A ring of four sensors surrounds a furnace tube. This piece is the fixed half of the ring; two gates complete it. Datum: tube axis and the ring's underside; y toward the robot's body, z up, mm.

- Body: an upright face at y 77, with M3 screws at x ±17, z 12, and a ledge below.
- Sensors: two guide blocks on the diagonals, 45° either side of y, each 29 wide and reaching from z 4 to 21. They drop in from above. A keeper closes each, with M3 screws 39 apart on a line square to the diagonal, 73.5 from the axis.
- Gates: 22 high, hung on upright 4 mm thumb screws at x ±73.5, y 0. They swing 90° and must come off by hand. At +x the gate brings a tongue 11.8 high at mid-height; at −x a fork that fits such a tongue.
- Sensor leads are tied near both ends.
- Neighbouring tubes start at x ±85.
- 12 a year.

Two sensors on the diagonals and a flat mounting face suggest half an octagon: every neighbour then meets a flat. It is 154 mm across flats, which puts its back on the mounting face and leaves 8 mm to the neighbouring tubes. The wall is 7 mm, enough for M3 threads and the 4 mm pins.

Each diagonal has a notch 29.1 mm wide, open at the top, so a block drops in. The 4 mm left below carries it and keeps the ring in one piece.

The +x end is a fork with 5 mm lugs; the lower one is threaded, so the thumb screw is hinge pin and fastener in one. The −x end is a tongue, bevelled to lead the gate's fork on. Slots of 7 × 2.2 mm take the cable ties.

Milled from 6061-T6 plate, the ring needs no bending or welding that would pull the hinge axes out of line. A disc cutter slits the fork.

The part in build123d (millimetres):

```python
"""Collar half."""

import math
from build123d import *

PITCH = {2: 0.4, 2.5: 0.45, 3: 0.5, 4: 0.7, 5: 0.8, 6: 1}
COLLAR_AF, COLLAR_WALL, COLLAR_Z, COLLAR_H = 154, 7, 444, 22  # for tubes of 76 to 85; other tubes take other collars
COLLAR_SCREW = (17, 12)
PIN_R = (COLLAR_AF - COLLAR_WALL) / 2
HINGE_D = 4
LUG_H = 5
KNUCKLE_GAP = 0.2
KNUCKLE_PLAY = 0.1
TONGUE_LEAD = 1
TIE_SLOT = (8, 7, 2.2)
SENSOR_Z = 455
BLOCK_W = 29
BLOCK_LOW = 7
KEEPER_PITCH = 39
SIDES = (-1, 1)
DOWN = (Align.CENTER, Align.CENTER, Align.MAX)
Y = Vector(0, 1, 0)
Z = Vector(0, 0, 1)


def circle_of(pcd, count, at=(0, 0), start=0):
    turns = [math.radians(start + 360 * k / count) for k in range(count)]
    return [(at[0] + pcd / 2 * math.cos(a), at[1] + pcd / 2 * math.sin(a)) for a in turns]


def mouths(out, points):
    """Places for holes whose mouths look along out."""
    return Locations(*[Plane(Vector(p), z_dir=out).location for p in points])


def on_top(z, points):
    return mouths(Z, [(*p, z) for p in points])


def bore(d, depth):
    Cylinder(d / 2, depth, align=DOWN, mode=Mode.SUBTRACT)


def countersink(d):
    Cone(0, d / 2, d / 2, align=DOWN, mode=Mode.SUBTRACT)


def tapped(d, depth):
    """A blind thread over its core hole."""
    bore(d, depth)
    bore(d - PITCH[d], depth + 3 * PITCH[d])


def outline(points, plane=Plane.XY):
    """A polygon; a third number rounds that corner."""
    with BuildSketch(plane) as sketch:
        Polygon(*[p[:2] for p in points], align=None)
        for x, y, r in (p for p in points if len(p) == 3):
            fillet(sketch.vertices().sort_by_distance((x, y, 0))[0], r)
    return sketch.sketch


NOTCH_Z = SENSOR_Z - BLOCK_LOW - COLLAR_Z


def tongue():
    """Its nose is bevelled above and below, and leads the fork on. The origin is its middle on the pin's axis."""
    half, top, tip = COLLAR_WALL / 2, COLLAR_H / 2 - LUG_H - KNUCKLE_PLAY, COLLAR_WALL / 2 + TONGUE_LEAD
    with BuildPart() as part:
        with BuildSketch():
            SlotCenterPoint((0, -(half + KNUCKLE_GAP) / 2), (0, 0), COLLAR_WALL)
        extrude(amount=top)
        revolve(outline([(half - TONGUE_LEAD, top), (tip, top - 2 * TONGUE_LEAD), (tip, top)], Plane.XZ), Axis.Z, 180, mode=Mode.SUBTRACT)
        with on_top(top, [(s * tip, 0) for s in SIDES]):  # where the cutter runs out
            countersink(4 * TONGUE_LEAD)
        mirror(about=Plane.XY)
    return part.part


def collar_segment(quarters):
    """Part of an octagon about the tube's axis. It starts at +x with a fork, whose lower lug is tapped for the pin, and ends with a tongue."""
    half, back, sweep_angle = COLLAR_WALL / 2, COLLAR_WALL / 2 + KNUCKLE_GAP, 90 * quarters
    knuckle = tongue()
    with BuildPart() as segment:
        with BuildSketch() as ring:
            RegularPolygon(COLLAR_AF / 2, 8, major_radius=False, rotation=22.5)
            fillet(ring.vertices(), 1.5)
            with BuildSketch(mode=Mode.SUBTRACT) as room:
                RegularPolygon(COLLAR_AF / 2 - COLLAR_WALL, 8, major_radius=False, rotation=22.5)
                fillet(room.vertices(), 6)
            with Locations((back if quarters == 1 else -COLLAR_AF, back)):
                Rectangle(2 * COLLAR_AF, COLLAR_AF, align=(Align.MIN, Align.MIN), mode=Mode.INTERSECT)
        extrude(amount=COLLAR_H)
        for z in (0, COLLAR_H - LUG_H):
            with BuildSketch(Plane.XY.offset(z)):
                SlotCenterPoint((PIN_R, back / 2), (PIN_R, 0), COLLAR_WALL)
            extrude(amount=LUG_H)
        with Locations(Rot(0, 0, sweep_angle) * Pos(PIN_R, 0, COLLAR_H / 2)):
            add(knuckle)
        with on_top(COLLAR_H, [(PIN_R, 0), circle_of(2 * PIN_R, 4)[quarters]]):
            bore(HINGE_D, COLLAR_H)
        for angle in range(45, sweep_angle, 90):
            with Locations(Rot(0, 0, angle) * Pos(PIN_R, 0, COLLAR_H)):
                Box(2 * COLLAR_WALL, BLOCK_W + 0.1, COLLAR_H - NOTCH_Z, align=DOWN, mode=Mode.SUBTRACT)
                with GridLocations(0, KEEPER_PITCH, 1, 2):
                    tapped(3, 7)
    return segment.part


with BuildPart() as half:
    add(collar_segment(2))
    with mouths(Y, [(s * COLLAR_SCREW[0], COLLAR_AF / 2, COLLAR_SCREW[1]) for s in SIDES]):
        bore(3, COLLAR_WALL)
    with BuildSketch(Plane.YZ):  # slots for the ties of the sensor leads
        with Locations((TIE_SLOT[0], COLLAR_SCREW[1])):
            SlotOverall(*TIE_SLOT[1:], rotation=90)
    extrude(amount=COLLAR_AF, both=True, mode=Mode.SUBTRACT)

result = half.part
```
